Paper is cut against this piece. It lies under a sliding head with three punch pins, 5.47 mm in diameter. Take the middle pin's axis on the cutting face as datum, x along the row, y to the rear.

The pins are at x −19, 0 and 19. Their guide bores in the head let them wander 0.02 mm at the cutting face. Two dowels, 2 mm m6, at x ±13, y 9, must keep plate and head in line without play. Two rivets with 3 mm tails and 5 mm shoulders clamp the plate from below at x ±13, y 14.

The plate slides on the floor of a track 1.8 mm deep, which reaches from y −6.8 to 23 and leaves 50.3 mm of length. Paper passes over the track and must not catch. Under the pins the floor has a slot 6.2 mm wide for chips. The three pins cut with up to 550 N together. Two per punch make 400,000 a year.

A cutting edge for paper has to be hard and stay sharp, so the plate is spring steel strip, blanked and pierced in a compound die and blackened. At 1.5 mm thick it lies 0.3 mm below the track's rim, out of the paper's way. It measures 49 × 25.6 mm with 2 mm corners, which leaves 0.2 mm to the track's front.

The dies are 5.58 mm, 0.055 mm clear all round the pin. The pin's wander uses 0.02 mm of that, so only 0.035 mm is left for any mismatch between die and bore. Pieces drilled apart would not hold it. Dies and dowel holes are therefore reamed last, through plate and head clamped together, which also leaves the edges fresh.

The dowel holes are 1.99 mm, so the dowels press in. The rivet holes are 3.2 mm, because the rivets only clamp.

The model, in CadQuery:

```python
"""Die plate."""

import cadquery as cq

PITCH = 19
DIE_L, DIE_R, DIE_FRONT, DIE_T = 49, 2, -6.6, 1.5
DIE_REAR, DIE_D = 19, 5.58
PIN_XS = (-PITCH, 0, PITCH)
POST_XS = (-13, 13)
POST_Y = 14
TAIL_D = 3
TAIL_PLAY = 0.2
DOWEL_HOLE_D = 1.99
DOWEL_Y = 9

plate = (
    cq.Workplane("XY")
    .center(0, (DIE_FRONT + DIE_REAR) / 2)
    .rect(DIE_L, DIE_REAR - DIE_FRONT)
    .extrude(-DIE_T)
    .edges("|Z")
    .fillet(DIE_R)
)

holes = (
    cq.Workplane("XY")
    .pushPoints([(x, 0) for x in PIN_XS])
    .circle(DIE_D / 2)
    .extrude(-DIE_T)
    .pushPoints([(x, POST_Y) for x in POST_XS])
    .circle((TAIL_D + TAIL_PLAY) / 2)
    .extrude(-DIE_T)
    .pushPoints([(x, DOWEL_Y) for x in POST_XS])
    .circle(DOWEL_HOLE_D / 2)
    .extrude(-DIE_T)
)

result = plate.cut(holes)
```
